Job: carry one rotor motor at the end of a folding quadcopter arm and house its electronics. All four arms should be the same part, 2,000 a year.

Datum: hinge axis x = 0, underside z = 0. The motor axis is at x = 134. The motor has a turning bell of 35 mm diameter with its lower edge 5.2 mm above the motor's base, four M3 threads in its base at 9.5 mm along and 12.5 mm across, and a clip under its shaft, 7 mm wide. It lifts with 13 N. Three 2.3 mm wires reach it from the arm.

At the hinge the shell drops over a cup 37.5 mm wide at z = 0, tapering 1° a side, 15 mm high, with M2.5 threads at z = 6.2 on both flanks. A connector of 11 × 13.6 × 5.3 mm lies over the cup's open mouth and dips 1 mm into it.

A 2 mm cover closes the underside, with screws at x = 24.5 and 108.5, y = ±7.5. It carries a circuit board 19 mm wide from x = 28 to 105, top at z = 8.2, needing 6 mm above. Rain is excluded, dew is not.

Stiffness at low weight decides here, so the shell is an inverted channel moulded in 30% glass-filled nylon with 1.4 mm walls. It narrows from 30 mm near the root to 25 mm along the board. At x = 48 the rotor bends it with 13 × 86 = 1,118 N·mm; on about 200 mm³ that is 6 MPa, with the cover ignored.

The motor stands in a round pod of 42 mm diameter, about 1.7 mm clear of the bell at the rim. The floor is 2 mm thick, with a 10 mm hole for the shaft clip and four drains. A slot 8.6 mm wide lets the three wires in under the bell. Its roof at z = 6.5 is 0.7 mm below the bell's lower edge at 2 + 5.2 = 7.2 mm, and leaves the 2.3 mm wires 6.5 - 2 = 4.5 mm above the floor's level. With its roof at z = 8, 0.8 mm above that edge, a slack wire could rub on the turning bell.

The root's socket has the cup's 1° taper, which also lets it leave the mould. Two ribs and a pad under the roof place the connector above it. Three cross ribs brace the beam and stop 6.3 mm above the board. The root's two screw holes cross the mould's opening direction, so they are drilled and countersunk in a jig.

CAD program (FreeCAD, mm):

```python
"""Arm shell."""

import math
import FreeCAD as App
import Part
from FreeCAD import Vector

ARM_L = 134
DRAFT, SHUT_OFF = 1.0, 3  # lean of moulded walls, and of window edges where the mould's halves meet
RIB_FILLET = 0.5
M25_CLEAR = 2.9
M3_CLEAR = 3.4
PILOT_D = 1.8
POST_D = 4.6
CUP_H = 15
CUP_MOUTH_D = 34.4
ROOT_R, POD_R, POD_H, POD_WALL, ARM_WALL, ROOT_WALL, COVER_T, ARM_EDGE_R = 21, 21, 18.5, 1.8, 1.4, 2.2, 2, 3
SHOULDER_Y, WAIST_Y, WAIST_FROM, WAIST_TO = 15, 12.5, 48, 103
ARM_FLANK = [(22, SHOULDER_Y + 20, -20), (33, SHOULDER_Y - 20, 20), (WAIST_FROM, WAIST_Y + 20, -20), (WAIST_TO, WAIST_Y + 30, -30)]  # x, y, radius
ARM_CROWN = [(-25, 20.2, 2.6), (0, 22, 3), (25, 21, 3.4), (55, 19, 3.8), (95, 18.3, 3.2), (125, 18, 1), (160, 17.8, 0.5)]  # x, height, fall at the sides
ROOT_SCREW_Z, ROOT_SCREW_SINK, ROOT_SINK_D, WIRE_GAP = 6.2, 0.15, 5.6, 10
COVER_SCREWS = [(x, side * 7.5) for x in (24.5, 108.5) for side in (1, -1)]
LIP_T = 1
ARM_RIBS, ARM_RIB_Z = (52, 70, 88), 14.5
DRAIN_R, DRAIN_D, SHAFT_HOLE_D = 15.5, 3, 10
PHASE_SLOT_W = 8.6
PHASE_SLOT_H = 6.5  # 0.7 below the bell's lower edge
PHASE_SLOT_L = 3.4
UNDER_EDGE = 0.6
ARM_PLUG_W = 13.6
ARM_PLUG_H = 5.3
ARM_SOCKET_L = 11
ARM_SOCKET_AT = (1.8, 4.6, 16.6)
ARM_SOCKET_TURN = -15
MOTOR_HOLES = [(0, 12.5), (0, -12.5), (9.5, 0), (-9.5, 0)]  # M3 on the 19 and 25 mm cross of 28 mm motors


def tan(degrees):
    return math.tan(math.radians(degrees))


def polar(radius, degrees, centre=(0, 0)):
    return (centre[0] + radius * math.cos(math.radians(degrees)), centre[1] + radius * math.sin(math.radians(degrees)))


def bolt_circle(diameter):
    return [polar(diameter / 2, 45 + 90 * k) for k in range(4)]


def blend(rows, t):
    """The row at t on a smooth curve through rows (t, values...) that never overshoots them."""
    k = min(max(sum(row[0] <= t for row in rows) - 1, 0), len(rows) - 2)
    rate = lambda i, j: (rows[i + 1][j] - rows[i][j]) / (rows[i + 1][0] - rows[i][0])

    def slope(i, j):
        before, after = rate(max(i - 1, 0), j), rate(min(i, len(rows) - 2), j)
        return 2 * before * after / (before + after) if before * after > 0 else 0

    h = rows[k + 1][0] - rows[k][0]
    u = (t - rows[k][0]) / h
    return [(1 + 2 * u) * (1 - u) ** 2 * rows[k][j] + u * (1 - u) ** 2 * h * slope(k, j) + u * u * (3 - 2 * u) * rows[k + 1][j] + u * u * (u - 1) * h * slope(k + 1, j)
            for j in range(len(rows[0]))]


def stations(rows, count):
    return [blend(rows, rows[0][0] + (rows[-1][0] - rows[0][0]) * k / count) for k in range(count + 1)]


def outline(circles, inset=0.0, z=0.0):
    """A belt that runs anticlockwise round circles (x, y, radius); a negative radius makes a hollow corner."""
    circles = [(x, y, r - inset) for x, y, r in circles]
    normals = [math.degrees(math.atan2(b[1] - a[1], b[0] - a[0]) - math.acos((a[2] - b[2]) / math.dist(a[:2], b[:2])))
               for a, b in zip(circles, circles[1:] + circles[:1])]
    on = lambda circle, angle: Vector(*polar(circle[2], angle, circle), z)
    edges = []
    for k, circle in enumerate(circles):
        start, end = normals[k - 1], normals[k]
        sweep = (end - start) % 360 if circle[2] > 0 else -((start - end) % 360)
        edges.append(Part.Arc(on(circle, start), on(circle, start + sweep / 2), on(circle, end)).toShape())
        edges.append(Part.LineSegment(on(circle, end), on(circles[(k + 1) % len(circles)], end)).toShape())
    return Part.Wire(edges)


def drafted(circles, z0, z1, inset=0.0, draft=DRAFT):
    """A prism on an outline, from its widest face at z0 to z1."""
    return Part.makeLoft([outline(circles, inset, z0), outline(circles, inset + abs(z1 - z0) * tan(draft), z1)], True, True)


def rounded_box(width, length, radius, x=0.0, y=0.0):
    return [(x + sx * (width / 2 - radius), y + sy * (length / 2 - radius), radius) for sx, sy in ((1, -1), (1, 1), (-1, 1), (-1, -1))]


def boss(diameter, z_tip, z_root, draft=0.6):
    """A round post that has its diameter at its free end."""
    height = abs(z_root - z_tip)
    return Part.makeCone(diameter / 2, diameter / 2 + height * tan(draft), height, Vector(0, 0, z_tip), Vector(0, 0, z_root - z_tip))


def rib(a, b, thickness, z_tip, z_root, draft=0.6):
    """A rib from a to b that has its thickness at its free edge."""
    return drafted([(*a, thickness / 2), (*b, thickness / 2)], z_tip, z_root, draft=-draft)


def crown(rows, half, lower, count):
    """All that lies under a roof of arcs through rows (place, height, fall at the sides)."""
    sections = []
    for t, height, fall in stations(rows, count):
        left, right = Vector(t, -half, height - fall - lower), Vector(t, half, height - fall - lower)
        sides = Part.makePolygon([right, Vector(t, half, -20), Vector(t, -half, -20), left])
        sections.append(Part.Wire([Part.Arc(left, Vector(t, 0, height - lower), right).toShape(), *sides.Edges]))
    return Part.makeLoft(sections, True, False, False, 8)


def upper_edges(solid, above):
    return [edge for edge in solid.Edges if min(v.Z for v in edge.Vertexes) > above]


def middle(edge):
    return edge.valueAt((edge.FirstParameter + edge.LastParameter) / 2)


def new_edges(solid, parents):
    """The edges of a solid where the faces of its parents cross, which none of the parents has."""
    old = Part.Compound([edge for parent in parents for edge in parent.Edges])
    return [edge for edge in solid.Edges if Part.Vertex(middle(edge)).distToShape(old)[0] > 0.001]


def blended(solid, features, radius):
    """A wall with ribs or bosses on it, rounded where they meet it. The solid is the room inside the wall."""
    room = solid.cut(features)
    return room.makeFillet(radius, new_edges(room, [solid, *features]))


def socket_radius(z):
    """Of the cone in the arm's root that sits on the pivot's cup."""
    return ROOT_R - ROOT_WALL - (z - COVER_T) * tan(DRAFT)


ARM_SOCKET = App.Placement(Vector(*ARM_SOCKET_AT), App.Rotation(Vector(0, 0, 1), ARM_SOCKET_TURN))
ARM_PLAN = [(0, 0, ROOT_R), *[(x, -y, r) for x, y, r in ARM_FLANK], (ARM_L, 0, POD_R - 1.2), *ARM_FLANK[::-1]]


def arm_beam(wall):
    beam = drafted(ARM_PLAN, COVER_T - bool(wall), 30, wall).common(crown(ARM_CROWN, ROOT_R + 1, wall, 18))
    return beam.makeFillet(ARM_EDGE_R - wall, upper_edges(beam, POD_H / 2))


def pod_bore():
    bore = boss(2 * (POD_R - POD_WALL), POD_H + 1, COVER_T, -DRAFT)
    bore = bore.makeFillet(0.8, [edge for edge in bore.Edges if edge.CenterOfMass.z < COVER_T + 0.1])
    return bore.translated(Vector(ARM_L, 0, 0))


def phase_slot():
    """Lets the motor's wires into the pod, and keeps them below the bell."""
    return drafted(rounded_box(2 * PHASE_SLOT_L, PHASE_SLOT_W, 0.8, ARM_L - POD_R), 0, PHASE_SLOT_H, draft=SHUT_OFF)


def arm_shell_blank():
    """The moulding before the two screw holes are drilled in its root."""
    socket = boss(2 * (ROOT_R - 0.9), 0, 25)
    socket = socket.cut(boss(2 * socket_radius(0), 0, 25, -DRAFT))
    socket = socket.cut(drafted(rounded_box(ROOT_R, WIRE_GAP, 1, ROOT_R), 0, 25))
    ribs = [rib((x, -ROOT_R), (x, ROOT_R), LIP_T, ARM_RIB_Z, 25) for x in ARM_RIBS]
    posts = [boss(POST_D, COVER_T, 25).translated(Vector(*at, 0)) for at in COVER_SCREWS]

    beam_room = blended(arm_beam(ARM_WALL), [*ribs, *posts], RIB_FILLET)
    room = beam_room.cut(socket)
    room = room.makeFillet(ROOT_WALL / 2, [edge for edge in new_edges(room, [beam_room, socket])
                                           if middle(edge).z > CUP_H and math.hypot(middle(edge).x, middle(edge).y) < socket_radius(0)])
    room = room.cut(boss(2 * POD_R, 0, 25).translated(Vector(ARM_L, 0, 0)))
    for angle in (60, 180, 300):
        room = room.cut(rib(polar(CUP_MOUTH_D / 2 + 0.3, angle), polar(ROOT_R, angle), LIP_T + 0.2, CUP_H, 25))
    plug_stop = drafted(rounded_box(ARM_SOCKET_L - 3, ARM_PLUG_W + 0.6, 0.5, ARM_SOCKET_L / 2 - 0.5), ARM_PLUG_H / 2, 10, draft=-DRAFT)
    plug_ribs = [rib(*[(x, side * (ARM_PLUG_W + LIP_T + 0.2) / 2) for x in (0.5, ARM_SOCKET_L - 1.5)], LIP_T, -1, 10) for side in (1, -1)]
    for feature in (plug_stop, *plug_ribs):
        room = room.cut(feature.transformed(ARM_SOCKET.toMatrix()))

    pod = boss(2 * POD_R, COVER_T, POD_H, -DRAFT).fuse(Part.makeCylinder(POD_R, COVER_T)).removeSplitter()
    pod = pod.makeFillet(0.7, [edge for edge in pod.Edges if edge.CenterOfMass.z > POD_H - 0.1])
    pod = pod.makeChamfer(UNDER_EDGE, [edge for edge in pod.Edges if edge.CenterOfMass.z < 0.1])
    # half a turn puts the seams of the round faces inside the arm
    pod = pod.rotated(Vector(0, 0, 0), Vector(0, 0, 1), 180).translated(Vector(ARM_L, 0, 0))

    shell = pod.fuse(arm_beam(0)).removeSplitter()
    shell = shell.cut(room)
    shell = shell.cut(pod_bore())
    shell = shell.cut(phase_slot())
    holes = [(0, 0, SHAFT_HOLE_D)]
    holes += [(x, y, M3_CLEAR) for x, y in MOTOR_HOLES]
    holes += [(x, y, DRAIN_D) for x, y in bolt_circle(2 * DRAIN_R)]
    for x, y, diameter in holes:
        shell = shell.cut(Part.makeCylinder(diameter / 2, COVER_T, Vector(ARM_L + x, y, 0)))
    for x, y in COVER_SCREWS:
        shell = shell.cut(boss(PILOT_D, COVER_T, blend(ARM_CROWN, x)[1] - ARM_WALL - 0.5, -0.5).translated(Vector(x, y, 0)))
    return shell


ROOT_SCREW_Y = ROOT_R - (ROOT_SCREW_Z - COVER_T) * tan(DRAFT) - ROOT_SCREW_SINK

shell = arm_shell_blank()
sink_depth = (ROOT_SINK_D - M25_CLEAR) / 2
for side in (1, -1):
    outward = Vector(0, side, 0)
    shell = shell.cut(Part.makeCylinder(M25_CLEAR / 2, 3, Vector(0, side * (ROOT_SCREW_Y - 3), ROOT_SCREW_Z), outward))
    shell = shell.cut(Part.makeCone(M25_CLEAR / 2, ROOT_SINK_D / 2 + 0.5, sink_depth + 0.5,
                                    Vector(0, side * (ROOT_SCREW_Y - sink_depth), ROOT_SCREW_Z), outward))

result = shell.removeSplitter()
Part.show(result)
```
